Inside an axis's slide, this part takes both belt ends. Datum: floor, left wall and mid-length of its room, 18.2 wide, 25.5 high, corners R3.

- Two M3 screws come through the left wall, 12 high and 15 either side of mid-length, and reach in 4.4.
- A 5 mm pin stands out 2.3 from the right wall, 12 high and 25 from mid-length, as an end stop.
- A belt clamp slides in from each end, centred 11.1 from the left wall: 13.4 wide, 9.3 high, with a ridge 6.4 wide and 11.3 high from 16.5 outward. Its inner end, with both corners chamfered 1.5, stands 9 from mid-length and must move 2 inward.
- Each clamp's M3 tension screw lies 3 high and reaches in 5, later 7. Its setting must hold.
- The free strand passes 22.3 high.

Each clamp pulls up to 100 N, 50 N net. Dry indoor use; 3,000 a year.

Bright flat bar of 17.46 x 19.05 mm fits the room and leaves 3.2 mm under the free strand, so all four long faces stay as drawn. Free-cutting steel mills quickly and holds small threads; it is blackened and oiled.

The lower edges are chamfered 3.2 mm to clear the R3 corners, so the bar lies flat on floor and wall. At 45 mm long, one end rests on the pin. The other way, the two screws hold by friction: at 1 kN each and a friction of 0.1 they resist 200 N, against 50 N.

Milling cuts a way for each clamp, 9.5 high, with a deeper slot for the ridge. A 4 mm rail remains along the left wall. Between the ways stands a post 14 mm long. It has room for two self-locking M3 thread inserts, each 6 mm long, which keep the tension setting.

The model, in build123d:

```python
"""Belt anchor. A beam and a side rail make a way for each clamp; between the ways, the post takes their screws.

The origin is the slide's centre: midway between the room's side walls, at its mid-length and 12 above its floor.
"""

import math
from build123d import *

OFFSET = 1  # the belt's loop is centred twice this far to the right of the slide's centre, and as far above it
LEAD_IN = 0.3
ROOM_W = 18.2
ROOM_FLOOR = -12
ROOM_R = 3
CENTRING_PITCH = 30  # between the two M3 screws in the left wall
ANCHOR_PIN_D = 5
ANCHOR_PIN_Y = -25
PITCH = 2
TEETH = 29
PITCH_R = PITCH * TEETH / (2 * math.pi)
BELT_X, BELT_Z = 2 * OFFSET, 2 * OFFSET - PITCH_R  # the clamped strand, from the slide's centre
CLAMP_W = 13.4
SCREW_D = 3
SCREW_Z = 1.8
ANCHOR_W, ANCHOR_H = 17.462, 19.05  # bright flat bar; it lies on the room's floor and is screwed to its wall
ANCHOR_L = -2 * ANCHOR_PIN_Y - ANCHOR_PIN_D  # its near end lies on the anchor pin
ANCHOR_CHAMFER = ROOM_R + 0.2  # clears the room's corners
ANCHOR_THREAD_DEEP, ANCHOR_CORE_D, ANCHOR_CORE_DEEP = 5.4, 2.5, 6.4
RAIL_X, WAY_Z, WAY_R = BELT_X - CLAMP_W / 2 - 0.4, -2.5, 2.4  # side and roof of the clamps' ways
RIDGE_WAY_W, RIDGE_WAY_Y, RIDGE_WAY_Z = 7.938, 16.8, -0.3
POST_L = 14
INSERT_D = 3.65


def bore(d, deep, sink=LEAD_IN):
    """The room of a hole with a lead-in chamfer; its mouth is at z = 0."""
    with BuildPart() as hole:
        with BuildSketch(Plane.XZ):
            Polygon((0, 0), (0, -deep), (d / 2, -deep), (d / 2, -sink), (d / 2 + sink, 0), align=None)
        revolve(axis=Axis.Z)
    return hole.part


def on_face(point, normal):
    return Plane(point, z_dir=normal).location


def on_end(spots, end, length):
    """Places on the near (-1) or the far (1) end face of a piece of that length, centred on y = 0."""
    return [on_face((x, end * length / 2, z), (0, end, 0)) for x, z in spots]


corner = (Align.MIN, Align.CENTER, Align.MIN)
with BuildPart() as anchor:
    with Locations((-ROOM_W / 2, 0, ROOM_FLOOR)):
        Box(ANCHOR_W, ANCHOR_L, ANCHOR_H, align=corner)
    chamfer(anchor.edges().filter_by(Axis.Y).group_by(Axis.Z)[0], ANCHOR_CHAMFER)
    with BuildSketch(Plane.XY.offset(WAY_Z)):
        with Locations((RAIL_X, POST_L / 2)):
            RectangleRounded(ROOM_W, ANCHOR_L, WAY_R, align=(Align.MIN, Align.MIN))
        mirror(about=Plane.XZ)
    extrude(amount=ROOM_FLOOR, mode=Mode.SUBTRACT)
    with BuildSketch(Plane.XY.offset(RIDGE_WAY_Z)):
        SlotCenterPoint((BELT_X, ANCHOR_L / 2), (BELT_X, RIDGE_WAY_Y), RIDGE_WAY_W)
        mirror(about=Plane.XZ)
    extrude(amount=WAY_Z - RIDGE_WAY_Z, mode=Mode.SUBTRACT)
    for end in (1, -1):
        with Locations(*on_end([(BELT_X, BELT_Z - SCREW_Z)], end, POST_L)):
            add(bore(INSERT_D, POST_L / 2), mode=Mode.SUBTRACT)
        with Locations(on_face((-ROOM_W / 2, end * CENTRING_PITCH / 2, 0), (-1, 0, 0))):
            add(bore(SCREW_D, ANCHOR_THREAD_DEEP), mode=Mode.SUBTRACT)
            Hole(ANCHOR_CORE_D / 2, ANCHOR_CORE_DEEP)

result = anchor.part
```
